Hanging from a toy's turning arm, this link carries a round brush that spins freely, 44 mm further out and 59 mm lower. The datum is the seat under the arm's 9 mm boss, on its bore's axis. The bore is 5.16 mm at the mouth and 4.9 mm at its end, 12.5 mm up; ribs leave 4.65 mm over the last 3 mm. A pocket beside it, 3.55 mm in radius and 5.4 mm deep, spans 49° each side of outward; the link must stop at 30° each way. The brush's bearing is 5.25 mm wide and 4 mm long, and needs 2.5 mm of float. Its top lies 1 mm down in a round recess, 17.4 mm across. A keeper with a 3.4 mm hole, 4 mm deep, closes it below. Ornaments rise to 20 mm below the seat at 6 mm out, 23 mm at 11 mm and 33 mm at 14 mm. A held brush pushes back with 1 N. 50,000 a year.

The link must step over the ornaments before it drops, so it is an S: a tight upper bend of 11 mm radius, a run at 66° from the vertical and a wider bend of 19 mm. It clears the ornaments by about 3 mm. I mould it in ABS, parted in the plane of the S.

Its section is a cross, 11.2 mm each way with webs 2.2 to 3.2 mm thick. That is stiff in both directions. Its core, where the webs cross, is about 4.5 mm thick, so it may sink a little in the corners, but far less than a solid bar.

The upper pin is snug by 0.04 mm at its seat, which stops wobble, and the arm's ribs grip its far end. A lug 36° wide in the 98° pocket gives about 30° each way. With 1 N on the brush, the lug takes at most 44 N·mm / 3 mm = 15 N.

The lower pin is 5 mm by 6.5 mm, so the 4 mm bearing floats by 2.5 mm. Below it a thinner ribbed tip takes the keeper. Collars back both joints.

The part in CadQuery (millimetres):

```python
"""Brush link. An S of cross section in the xy plane; the origin is the upper collar's seat, the brush lies toward +x and -y."""

from math import copysign, cos, radians, sin, tan
import cadquery as cq

FINE_DRAFT = 0.6
SNUG = 0.04  # the tight seat of the link in the arm
SLIP = 0.1
RIB_R = 0.3
HAND_CRUSH, RIB_LAND, RIB_ANGLE = 0.15, 0.05, 60  # the tip's ribs are of V section, light enough for a child to push the keeper home
LINK_OUT, LINK_DROP, LINK_LEAN, LINK_TOP_R, LINK_FOOT_R, LINK_W, LINK_WEB = 44, 59, 66, 11, 19, 11.2, 2.2
TOP_PIN_D = 4.8
TOP_PIN_L = 12
TOP_PIN_SEAT = 3
TOP_COLLAR_D = 13
FOOT_COLLAR_D = 15.4
LINK_COLLAR_T = 1.8
STOP_R = 3.4
STOP_L = 5
STOP_ARC = 36
FOOT_PIN_D, FOOT_PIN_L, TIP_D, TIP_L, TIP_GRIP = 5, 6.5, 3.4, 4, 3


def lean(height, angle=FINE_DRAFT):
    """How far a drafted wall moves over that height."""
    return height * tan(radians(angle))


def outline(*corners):
    """A polygon of (x, y) corners; (x, y, radius) rounds one."""
    sketch = cq.Sketch().polygon([c[:2] for c in corners + corners[:1]])
    for x, y, radius in (c for c in corners if len(c) > 2):
        sketch = sketch.reset().vertices(cq.selectors.NearestToPointSelector((x, y, 0))).fillet(radius)
    return sketch.reset()


def peg(diameter, start, end, angle=FINE_DRAFT, tip=0.1):
    """A round boss or pin about y that narrows from start to end; tip chamfers its end."""
    r, way = diameter / 2 - lean(abs(end - start), angle), 1 if end > start else -1
    return (
        cq.Workplane("XY")
        .polyline([(0, start), (diameter / 2, start), (r, end - way * tip), (r - tip, end), (0, end)])
        .close()
        .revolve(360, (0, 0), (0, 1))
    )


def hand_ribs(radius, start, end, count=4):
    """Crush ribs whose flanks are cut to a V, so that a child's thumb flattens them."""
    half = RIB_LAND / 2 + lean(RIB_R, RIB_ANGLE / 2)
    apex = half / tan(radians(RIB_ANGLE / 2))
    vee = (
        cq.Workplane("XZ", origin=(0, start, 0))
        .polyline([(apex, 0), (0, half), (-apex, 0), (0, -half)])
        .close()
        .extrude(start - end)
    )
    rib = peg(2 * RIB_R, start, end, 0, 0.2).intersect(vee).translate((radius, 0, 0))
    ribs = rib
    for i in range(1, count):
        ribs = ribs.union(rib.rotate((0, 0, 0), (0, 1, 0), i * 360 / count))
    return ribs


def ribbed_peg(diameter, start, end, grip, count=4):
    """A peg for a hole of that diameter, with V ribs over the length grip at its root."""
    ribs = hand_ribs((diameter + HAND_CRUSH) / 2 - RIB_R, start, start + copysign(grip, end - start), count)
    return peg(diameter - SLIP, start, end, tip=0.4).union(ribs)


def lying_disc(diameter, y0, y1):
    """A disc about y with a rounded rim; it lies across the parting, its faces drafted to both sides."""
    r, slope = diameter / 2 + 1, lean(diameter / 2 + 1, FINE_DRAFT)
    drafted = (
        cq.Workplane("YZ")
        .workplane(offset=-r)
        .polyline([(y0, 0), (y0 + slope, -r), (y1 - slope, -r), (y1, 0), (y1 - slope, r), (y0 + slope, r)])
        .close()
        .extrude(2 * r)
    )
    return (
        cq.Workplane("XZ", origin=(0, y1 + 0.1, 0))
        .circle(diameter / 2)
        .extrude(y1 - y0 + 0.2)
        .faces("|Y")
        .edges()
        .fillet(0.8)
        .intersect(drafted)
    )


slope, w, t = radians(LINK_LEAN), LINK_W / 2, LINK_WEB / 2
straight = (LINK_OUT - (LINK_TOP_R + LINK_FOOT_R) * (1 - cos(slope))) / sin(slope)
quarter = [(w, 0), (w - 0.1, t, 0.5), (t + 0.5, t + 0.1, 0.8), (t + 0.2, w, 0.9)]
upper = quarter + [(-c[0], *c[1:]) for c in reversed(quarter)]
section = outline(*upper, *[(c[0], -c[1], *c[2:]) for c in reversed(upper[1:-1])])

bend_y = -1 - LINK_TOP_R * sin(slope)
knee_y = bend_y - straight * cos(slope) - LINK_FOOT_R * sin(slope)
path = (
    cq.Workplane("XY")
    .moveTo(0, -1)
    .threePointArc(
        (LINK_TOP_R * (1 - cos(slope / 2)), -1 - LINK_TOP_R * sin(slope / 2)),
        (LINK_TOP_R * (1 - cos(slope)), bend_y),
    )
    .lineTo(LINK_OUT - LINK_FOOT_R * (1 - cos(slope)), knee_y + LINK_FOOT_R * sin(slope))
    .threePointArc(
        (LINK_OUT - LINK_FOOT_R * (1 - cos(slope / 2)), knee_y + LINK_FOOT_R * sin(slope / 2)),
        (LINK_OUT, knee_y),
    )
    .lineTo(LINK_OUT, 1 - LINK_DROP)
    .wire()
)
link = cq.Workplane("XZ", origin=(0, -1, 0)).placeSketch(section).sweep(path, transition="transformed")

root = TOP_PIN_D + SLIP + 2 * lean(TOP_PIN_L + 0.7, FINE_DRAFT)
lug = (
    cq.Workplane("XY")
    .polyline([(1, -0.2), (STOP_R, -0.2), (STOP_R, STOP_L - 0.6), (STOP_R - 0.6, STOP_L), (1, STOP_L)])
    .close()
    .revolve(STOP_ARC, (0, 0), (0, 1))
    .rotate((0, 0, 0), (0, 1, 0), -STOP_ARC / 2)
)
link = (
    link.union(lying_disc(TOP_COLLAR_D, -LINK_COLLAR_T, 0))
    .union(peg(root + SNUG, -0.2, TOP_PIN_SEAT, tip=0.1))  # a snug seat keeps the link from wobbling
    .union(peg(TOP_PIN_D, TOP_PIN_SEAT, TOP_PIN_L, 0, 0.5))
    .union(lug)
)

foot = (
    lying_disc(FOOT_COLLAR_D, 0, LINK_COLLAR_T)
    .union(peg(FOOT_PIN_D, 1, -FOOT_PIN_L, 0, 0.2))
    .union(ribbed_peg(TIP_D, -FOOT_PIN_L, -FOOT_PIN_L - TIP_L, TIP_GRIP + 0.5))
)

result = link.union(foot.translate((LINK_OUT, -LINK_DROP, 0)))
```
